This block joins bottle, valves and cylinder in a hand-driven dosing pump. Heights are from the bottle's rim, distances from the pump's axis.

- **Bottle:** a 1 mm washer on the rim, 41.8 mm across, with an air hole 12 mm out. A nut drops over the block (thread crests 42.3 mm, lip bore 40 mm) and clamps a flange whose top is at 3.5 mm.
- **Intake valve:** M12 × 1 from below, sealing with its end at height 13.
- **Discharge valve:** M12 × 1 at height 28, sealing 7.5 mm out.
- **Vent screw:** M10 × 1, opposite; its air goes to the washer's hole.
- **Cylinder:** glass, 35.5 mm outside, 31.9 mm bore, standing at height 36.
- **Guard:** M39 × 1, heights 38 to 45.

The piston lands at height 36 with 50 N; its nose, 9.8 mm across, dips to 30.5. Expect 0.5 bar, strong acids, alkalis and solvents, and autoclaving assembled at 121 °C. 8,000 a year.

Every reagent runs through this piece, so it is PFA. It is moulded, then the three ports are drilled and tapped, which gives the valves flat floors to seal on.

A central riser links the intake to the cylinder. It is 7.6 mm wide above the intake valve, which leaves a step for that valve's end, then opens to 11 mm for the piston's nose. A 5 mm passage leads from it to the discharge port.

Around the riser the block is hollow and open below. This keeps most walls between 2 and 3 mm for moulding, and takes air from the vent to the washer's hole. The bosses of the two side ports, moulded solid, would be 15.6 and 13.6 mm across, and could sink and leave voids near the threads and the discharge valve's floor. So the mould cores them from outside, 10 mm wide to 8.5 mm from the axis for the discharge valve and 8 mm wide right through for the vent; that leaves 2.8 mm of wall beside and below each core, 3 and 4 mm above them, and 0.5 mm a side as stock for the drills. The hollow's roof is 2.4 mm thick and spans 8.4 mm. With 50 N spread over the bore, 0.063 MPa, it bends at 0.063 × 8.4² / (2 × 2.4²) = 0.4 MPa.

The cylinder is pressed past a bead 0.6 mm tight on the glass. At 121 °C the PFA grows 35 × 0.00013 × 100 = 0.45 mm, so 0.15 mm remains.

The model, in build123d:

```python
"""Valve block."""

from build123d import *

NUT_R = 27.2
WASHER_T, FLANGE_D, FLANGE_TOP = 1, 41.8, 3.5  # the flange passes the crests of the nut's thread, 42.3
FLOOR, SOCKET_TOP, GUARD_Z, GUARD_THREAD = 36, 45, 38, 39
PORT_Z, PORT_D, PORT_DEPTH, VENT_D, FINE = 28, 12, 9, 10, 1  # M12 x 1 and M10 x 1
RUN_OUT = 1.5 * FINE  # spare thread beyond a piece that is screwed home
BLOCK_R, RISER_D, RISER_TOP, PASSAGE_D, BOSS_R = 19.5, 7.6, 11, 5, 8.2
VENT_END = -12.5
SEAT_T = 3
INTAKE_Z = WASHER_T + PORT_DEPTH
VALVE_X = BLOCK_R - PORT_DEPTH
GLASS_D = 35.5
SOCKET_D, SOCKET_BEAD = GLASS_D - 0.1, GLASS_D - 0.6  # the bead seals, and is still tight at 121 C, where the PFA has grown 0.45
SUBTRACT = Mode.SUBTRACT
UP = (Align.CENTER, Align.CENTER, Align.MIN)


def outline(plane, *points):
    """A closed outline on a plane; a third number rounds that corner."""
    with BuildSketch(plane) as sketch:
        Polygon(*[p[:2] for p in points], align=None)
        for p in points:
            if len(p) == 3:
                fillet(sketch.vertices().sort_by_distance((*p[:2], 0))[0], p[2])
    return sketch.sketch


def turned(*points, mode=Mode.ADD):
    return revolve(outline(Plane.XZ, *points), Axis.Z, mode=mode)


def both_sides(points):
    return [*points, *[(-u, *rest) for u, *rest in reversed(points)]]


def block_body():
    """The valve block as moulded, before its ports are drilled."""
    roof, port = FLOOR - 2.4, INTAKE_Z + SEAT_T
    with BuildPart() as block:
        turned((17, WASHER_T), (FLANGE_D / 2, WASHER_T), (FLANGE_D / 2, FLANGE_TOP), (BLOCK_R + 0.35, FLANGE_TOP), (BLOCK_R, GUARD_Z - RUN_OUT),
               (GUARD_THREAD / 2, SOCKET_TOP), (GLASS_D / 2 + 0.2, SOCKET_TOP), (SOCKET_D / 2 + 0.04, FLOOR + 7.4), (SOCKET_BEAD / 2, FLOOR + 6.6),
               (SOCKET_BEAD / 2, FLOOR + 6.3), (SOCKET_D / 2 + 0.04, FLOOR + 5.8), (SOCKET_D / 2, FLOOR), (0, FLOOR),
               (0, WASHER_T), (BOSS_R - 0.35, WASHER_T), (BOSS_R, roof, 0.8), (16.6, roof, 0.8))
        for side, inner, r in ((1, 0, PORT_D / 2 + 1.8), (-1, -VENT_END, VENT_D / 2 + 1.8)):  # bosses of the two side ports
            extrude(outline(Plane.YZ.offset(side * 17.3), *both_sides([(r - 0.2, PORT_Z - r, r - 0.5), (r, roof + 1)])), 17.3 - inner, dir=(-side, 0, 0))
        extrude(outline(Plane.XZ, (VENT_END, roof), (VENT_END - 0.3, PORT_Z - 8), (VENT_END + 1, PORT_Z - 8)), 8, both=True, mode=SUBTRACT)
        turned((0, WASHER_T), (RISER_D / 2 + 0.15, WASHER_T), (RISER_D / 2, port), (RISER_D / 2, port + 1.5), (RISER_TOP / 2 - 0.2, port + 3.5),
               (RISER_TOP / 2, FLOOR), (0, FLOOR), mode=SUBTRACT)
        # the mould cores the side bosses, and leaves stock for the drills
        for d, start, end in ((PORT_D - 2, VALVE_X - SEAT_T + 1, NUT_R), (VENT_D - 2, -NUT_R, VENT_END + 1)):
            with Locations(Plane.YZ.offset(start) * Pos(0, PORT_Z)):
                Cylinder(d / 2, end - start, align=UP, mode=SUBTRACT)
    return block.part


with BuildPart() as block:
    add(block_body())
    for d, depth in ((PORT_D, PORT_DEPTH + RUN_OUT), (PORT_D - FINE, PORT_DEPTH + SEAT_T)):
        with Locations((0, 0, WASHER_T)):
            Cylinder(d / 2, depth, align=UP, mode=SUBTRACT)
    for d, start, end in ((PASSAGE_D, 0, VALVE_X), (PORT_D - FINE, VALVE_X - SEAT_T, VALVE_X), (PORT_D, VALVE_X - RUN_OUT, NUT_R),
                          (VENT_D, -NUT_R, VENT_END + 1)):
        with Locations(Plane.YZ.offset(start) * Pos(0, PORT_Z)):
            Cylinder(d / 2, end - start, align=UP, mode=SUBTRACT)

result = block.part
```
